- Carries a centrifuge's complete lid lock under its deck, as one unit assembled beforehand.
- Datum: the striker's centreline at the height of the housing's screw bosses; x right, y rear, z up.
- Bosses, facing down, for 2.9 mm screws: x -10, 18, 52; y -24; z 0. Housing ribs between x -17 and 25 end on the same level, from y -38 to -10.
- Catch: moves in the plane y 0 about an M3 pivot screw at (0, -44.5) in x, z.
- Catch stop: M3 at (0.5, -25.5).
- Solenoid: mounting face at y -13.1, M3 threads at (35.3, -22.5) and (55.3, -22.5).
- Lid switch: M3 at (-46.6, -22) and (-24.4, -32.3).
- Catch switch: M2 at (-37.8, -53.2) and (-28.3, -53.2).
- Housing posts stand at x ±69, y -24, up to 13 mm thick.
- Load: 110 N upward at the pivot.
- 4,000 a year.

All the lock's parts mount on one upright plane, and the bosses lie on a level one. A single bend joins them, so the bracket is an L of 2 mm steel, laser-cut and zinc-plated.

The upright web's rear face lies at y -13.1, where the solenoid seats directly. Pivot, stop and switches stand off from it. Their M3 and M2 holes are tapped: 2 mm gives four turns of M3, and nuts lock the M3 screws. The solenoid has its own threads, so its holes are 3.4 mm clear.

The flange is 16 mm wide and points forward to the bosses. The 110 N acts 17 mm behind the edge of its flat part. If only the 28 mm between the two nearest screws works, bending reaches 110 x 17 x 6 / (28 x 2²), about 100 MPa, below the steel's yield. Levered over the ribs at that edge, the nearest screw sees about 175 N.

The bracket runs from x -52 to 62, which clears the posts. The inside bend radius equals the sheet's thickness.

CAD program (CadQuery, mm):

```python
"""Lock bracket. The brief's datum lies at (0, -55, 99.5) here; the axes point the same way."""

import cadquery as cq

WIDTH = 180
LENGTH = 270
TOP = 111
CLEAR_3 = 3.4
LOCK_Y = -55
SHEET = 2
BEND_R = 2
CATCH_Z = 55
THROAT = 3.5
SOLENOID = (39, 28, 24)
SOLENOID_AXIS = 13.1
SOLENOID_Z = 77
SOLENOID_HOLES = 20
PLUNGER_EYE = 4.8
STROKE = 3
LINK_X = 11
SPRING_L = 7 + STROKE
SPRING_X = LINK_X + PLUNGER_EYE
SOLENOID_X = SPRING_X + SPRING_L + SOLENOID[0] / 2
WEB_Y, BRACKET_X, BRACKET_Y, BRACKET_Z, BRACKET_FLANGE = LOCK_Y - SOLENOID_AXIS, (-52, 62), -79, 99.5, 16
BRACKET_SCREWS = [(x, BRACKET_Y) for x in (-10, 18, 52)]
SWITCH_X = -35.5
SWITCH_Z = 72.4
SWITCH_HOLES = [(-11.1, 5.15), (11.1, -5.15)]
SPACER_D = 6
STOP_AT = (THROAT - SPACER_D / 2, 74)
SWITCH_SCREWS = [(SWITCH_X + u, SWITCH_Z + v) for u, v in SWITCH_HOLES]
LOCK_SCREWS = [(0, CATCH_Z), STOP_AT, *SWITCH_SCREWS]
TAIL_X = -28
SENSE_X = -33
SENSE_Z = CATCH_Z - 8.7
SENSE_HOLES = (-4.75, 4.75)
SENSE_SCREWS = [(SENSE_X + u, SENSE_Z) for u in SENSE_HOLES]
SOLENOID_SCREWS = [SOLENOID_X + s * SOLENOID_HOLES / 2 for s in (-1, 1)]


def bracket_outline(top):
    """The lock bracket's web as (x, z), up to the height given."""
    (left, right), low, step = BRACKET_X, CATCH_Z - 7, SOLENOID_Z - SOLENOID[1] / 2
    return (
        cq.Workplane("XZ")
        .polyline([(left, SENSE_Z - 4), (TAIL_X + 4, SENSE_Z - 4), (TAIL_X + 10, low), (6, low), (18, step), (right, step), (right, top), (left, top)])
        .close()
        .extrude(LENGTH)
        .edges("|Y")
        .edges("not >Z")
        .fillet(3)
    )


bracket = (
    cq.Workplane("YZ", origin=(0, WEB_Y, BRACKET_Z))
    .polyline([(0, 0), (-BRACKET_FLANGE, 0), (-BRACKET_FLANGE, -SHEET), (-SHEET, -SHEET), (-SHEET, -BRACKET_Z), (0, -BRACKET_Z)])
    .close()
    .extrude(WIDTH, both=True)
)
for inside, radius in ((0, BEND_R + SHEET), (SHEET, BEND_R)):
    corner = cq.selectors.NearestToPointSelector((0, WEB_Y - inside, BRACKET_Z - inside))
    bracket = bracket.edges("|X").edges(corner).fillet(radius)

bracket = bracket.intersect(bracket_outline(TOP))
for places, d in ((LOCK_SCREWS, 3), (SENSE_SCREWS, 2), ([(x, SOLENOID_Z) for x in SOLENOID_SCREWS], CLEAR_3)):
    bracket = bracket.cut(cq.Workplane("XZ").pushPoints(places).circle(d / 2).extrude(LENGTH))

bracket = (
    bracket.faces(">Z")
    .workplane(origin=(0, 0, BRACKET_Z))
    .pushPoints(BRACKET_SCREWS)
    .hole(CLEAR_3)
)

result = bracket
```
